A traffic radar sits in a weatherproof box on top of a robot. This part is the box's floor with its front and rear walls. The datum is the middle of the underside, with x toward the traffic.

- Outside length 160 mm. Separate side plates have their inner faces at y = ±61.4, and a rim lies on top at 96 mm.
- The radar is 100 mm wide and 76 mm high, on a 10 mm foot. Its front face is at x = 75. Two M4 screws from below hold it at (60, ±35). It must see forward at 24 GHz through a plastic pane, 120 × 92 mm, fixed outside.
- Two M5 screws from below at (0, ±22) hold the box on its stand.
- A terminal block takes M4 screws at (−66, 30) and (−30, 30).
- One cable enters from below through an M12 gland at (−62, −40).
- Rain. 60 a year.

Metal stops a 24 GHz beam, so the front wall needs a window larger than the radar's face. It is 104 × 78 mm, centred 49.2 mm up, level with the radar. The pane overlaps it by 8 mm at the sides and 7 mm above and below, which is enough for a glued, watertight seam.

The part is a U of 1.2 mm aluminium, laser cut and folded twice. Floor and both walls are one piece, so the lowest edges at front and rear have no seam. It is 122.8 mm wide to fit between the side plates, which are welded on. The radar's face stays 3.8 mm behind the front wall.

All other holes are in the floor, where rain doesn't fall on them. The stand's screws need thread that thin sheet can't give, so two 6.4 mm holes take pressed-in M5 nuts. Radar and terminals have 4.5 mm clearance holes, and the gland 12.3 mm.

The part in build123d (millimetres):

```python
"""Radar tray."""

import math
from build123d import *

SIDES = (-1, 1)  # right, left; +x is ahead
CLEAR = {3: 3.4, 4: 4.5, 5: 5.5, 6: 6.6, 8: 9, 10: 11}  # clearance holes
CLINCH = {4: (5.4, 7.9, 2), 5: (6.4, 8.7, 2), 6: (8.7, 11, 4)}  # self-clinching nuts: hole, body, height
SKIN = 1.2  # body sheet, and its bend radius
RUBBER_GAP = 0.8
EAR = 6
TERMINAL, TERMINAL_AT = (24, 36, 14), (-48, 30)  # in the radar's housing
RADAR_X = 30
RADAR = (160, 130, 100)
RADAR_UNIT, RADAR_UNIT_X, RADAR_FOOT, RADAR_WINDOW = (30, 100, 76), 60, 10, (104, 78)
TRAY = (RADAR[1] - 4 * SKIN, RADAR[2] - SKIN - RUBBER_GAP)
TRAY_RIM = 2
RADAR_INLET = (-62, -40)
RADAR_GLAND = (12, 6.2, 15)
BRACKET_SCREW = 22


def polar(centre, radius, degrees):
    return centre[0] + radius * math.cos(math.radians(degrees)), centre[1] + radius * math.sin(math.radians(degrees))


def bearing_of(a, b):
    return math.degrees(math.atan2(b[1] - a[1], b[0] - a[0]))


def strip(points, t, radius):
    """The section of folded sheet: its outer line runs through points, and the metal lies on the left."""
    ways = [bearing_of(a, b) for a, b in zip(points, points[1:])]
    turns = [(b - a + 180) % 360 - 180 for a, b in zip(ways, ways[1:])]
    inner = [polar(points[0], t, ways[0] + 90), *(polar(p, t / math.cos(math.radians(turn / 2)), way + 90 + turn / 2) for p, way, turn in zip(points[1:], ways, turns)), polar(points[-1], t, ways[-1] + 90)]
    with BuildSketch() as sketch:
        with BuildLine():
            Polyline(*points, *reversed(inner), close=True)
        make_face()
        for outside, inside, turn in zip(points[1:], inner[1:], turns):
            for corner, r in ((inside, radius), (outside, radius + t)) if turn > 0 else ((outside, radius), (inside, radius + t)):
                fillet(sketch.vertices().sort_by_distance((*corner, 0))[0], r)
    return sketch.sketch


def circles_at(points, d):
    with BuildSketch() as sketch:
        with Locations(*points):
            Circle(d / 2)
    return sketch.sketch


def ears(size, at):
    return [(at[0] + side * (size[0] / 2 + EAR), at[1]) for side in SIDES]


STAND_SCREWS = [(RADAR_X, side * BRACKET_SCREW) for side in SIDES]
RADAR_SCREWS = [(RADAR_UNIT_X, side * 35) for side in SIDES]
TRAY_WALL, WINDOW_Z = TRAY[1] - TRAY_RIM, SKIN + RADAR_FOOT + RADAR_UNIT[2] / 2

x = RADAR[0] / 2
with BuildPart() as body:
    with BuildSketch(Plane.XZ):
        add(strip([(-x, TRAY_WALL), (-x, 0), (x, 0), (x, TRAY_WALL)], SKIN, SKIN))
    extrude(amount=TRAY[0] / 2 - SKIN, both=True)
    with BuildSketch():
        add(circles_at([(0, y) for _, y in STAND_SCREWS], CLINCH[5][0]))
        add(circles_at(RADAR_SCREWS + ears(TERMINAL, TERMINAL_AT), CLEAR[4]))
        add(circles_at([RADAR_INLET], RADAR_GLAND[0] + 0.3))
    extrude(amount=SKIN, mode=Mode.SUBTRACT)
    with BuildSketch(Plane.YZ.offset(x)):
        with Locations((0, WINDOW_Z)):
            RectangleRounded(*RADAR_WINDOW, 6)
    extrude(amount=-SKIN, mode=Mode.SUBTRACT)

result = body.part
```
